- Function: join a gantry beam's end to its support so that it can be shifted 5 mm either way along x, turned slightly, then clamped.
- Datum, mm: x from the foot's middle, y from the beam's front face, z from the support's seat.
- Beam: aluminium, underside at z 10, walls at y 4 and 368; joined to the foot for good.
- Support: flat seat, with a shoulder at y 406 that is 8 high, its top edge chamfered 1. In front a ramp rises from y −20.3, leaning forward 30° from vertical.
- Wedges: two, 150 long, centred x ±108. Their rear flanks lean 30° and would meet the seat at y −7.7. Together they press 19 kN down and 24 kN rearward.
- Bolts: four M10 from above, x ±50 and ±150, y 389, 15 kN each, on steel washers 30 x 2.5.
- The beam comes down from above in slings and must find its place.
- The shoulder may be pressed with 60 MPa. 200 feet a year.

The foot is milled from 6061-T6 plate, which welds to the aluminium beam. It is 10 mm thick, and its sole and heel are cut after welding, when the distortion is over.

To let the joint turn, only an 80 mm heel, 2 mm proud, meets the shoulder. With 1 mm chamfers on the sole's edge and on the shoulder, 6 mm of height bears: 24,000 / (80 x 6) = 50 MPa.

The sole is relieved 2 mm between y 45 and 340, so it stands on a front and a rear strip and cannot rock on a high middle.

A flange reaches behind the beam, where the bolts are accessible from above. Its 24 x 12 mm slots give an M10 bolt 7 mm either way, which covers the 5 mm of setting.

The front edge is bevelled 30° for the wedges. Between them a 22 mm nose stops about 1.6 mm short of the ramp. It slides down the ramp as the beam is lowered and leads the heel towards the shoulder.

The model, in build123d:

```python
"""Foot plate, modelled from the brief's datum; only SEAT_Z, RIM_Z and WEDGE_Z count from the support's underside."""

import math
from build123d import *

LEAD_IN = 1
FOOT_LENGTH = 366
FOOT_REAR = 406  # a flange behind the beam, where its bolts can be reached on the machine
FOOT_THICK = 10
FOOT_CORNER = 3
SOLE_RELIEF = (45, 340)  # it stands on a front and a rear strip
SOLE_RELIEF_DEPTH = 2
FOOT_BOLT_Y = 389
FOOT_BOLT_PITCH = 100
SLOT = (24, 12)  # for the foot bolts
HEEL_WIDTH = 80  # it alone meets the shoulder, so that the joint can turn
HEEL_RISE = 2
HEEL_FLANK = 10
NOSE_WIDTH = 22  # it rides down the ramp between the wedges, and leads the lowered beam to its shoulder
NOSE_PLAY = 1
NOSE_RADIUS = 9
BEVEL_END = 26  # each side of the nose
SEAT_Z = 85
RIM_REAR = -29
RIM_Z = 100
WEDGE_WIDTH = 30
WEDGE_DRAW = 2  # room under it to draw down
WEDGE_ANGLE = 30
WEDGE_Z = SEAT_Z + WEDGE_DRAW
WEDGE_SLOPE = math.tan(math.radians(WEDGE_ANGLE))
WEDGE_Y = RIM_REAR + WEDGE_WIDTH / 2
WEDGE_FLANK = RIM_Z - WEDGE_Z
WEDGE_SOLE = WEDGE_WIDTH - 2 * WEDGE_FLANK * WEDGE_SLOPE
RIM_ROOT = RIM_REAR + (RIM_Z - SEAT_Z) * WEDGE_SLOPE
FOOT_FRONT = WEDGE_Y + WEDGE_SOLE / 2
NOSE_FRONT = RIM_ROOT + NOSE_PLAY
BEVEL_Y = FOOT_FRONT - WEDGE_DRAW * WEDGE_SLOPE  # where the bevel's plane meets the sole's


def row(count, pitch, middle=0):
    return [middle + (i - (count - 1) / 2) * pitch for i in range(count)]


FOOT_BOLTS = [(x, FOOT_BOLT_Y) for x in row(4, FOOT_BOLT_PITCH)]
DOWN = (0, 0, -1)
ON_BASE = (Align.CENTER, Align.CENTER, Align.MIN)


def foot_outline(stock=0):
    """The foot's corners, clockwise from its left side, with so much stock on the heel."""
    end, nose, heel, c = FOOT_LENGTH / 2, NOSE_WIDTH / 2, HEEL_WIDTH / 2, FOOT_CORNER
    back = FOOT_REAR - HEEL_RISE
    rear = [(heel - stock * HEEL_FLANK / HEEL_RISE, FOOT_REAR + stock), (heel + HEEL_FLANK, back), (end - c, back), (end, back - c),
            (end, FOOT_FRONT + c)]
    front = [(end - c, FOOT_FRONT), (nose, FOOT_FRONT), (nose, NOSE_FRONT + LEAD_IN), (nose - LEAD_IN, NOSE_FRONT)]
    return [*[(-x, y) for x, y in reversed(rear)], *rear, *front, *[(-x, y) for x, y in reversed(front)]]


with BuildPart() as foot:
    with BuildSketch() as plan:
        Polygon(*reversed(foot_outline()), align=None)
        fillet(plan.vertices().sort_by_distance((0, FOOT_FRONT + NOSE_WIDTH, 0))[:2], NOSE_RADIUS)
    extrude(amount=FOOT_THICK)
    chamfer(foot.edges().group_by(Axis.Z)[0], LEAD_IN)
    with Locations((0, sum(SOLE_RELIEF) / 2)):
        Box(FOOT_LENGTH, SOLE_RELIEF[1] - SOLE_RELIEF[0], SOLE_RELIEF_DEPTH, align=ON_BASE, mode=Mode.SUBTRACT)
    # Bevels for the wedges
    with BuildSketch(Plane.XY.offset(FOOT_THICK)):
        with Locations([(side * (BEVEL_END + FOOT_LENGTH / 4), BEVEL_Y) for side in (1, -1)]):
            SlotCenterToCenter(FOOT_LENGTH / 2, 2 * FOOT_THICK * WEDGE_SLOPE)
    extrude(amount=FOOT_THICK - LEAD_IN, dir=DOWN, taper=WEDGE_ANGLE, mode=Mode.SUBTRACT)
    with BuildSketch():
        with Locations(FOOT_BOLTS):
            SlotOverall(*SLOT)
    extrude(amount=FOOT_THICK, mode=Mode.SUBTRACT)

result = foot.part
```
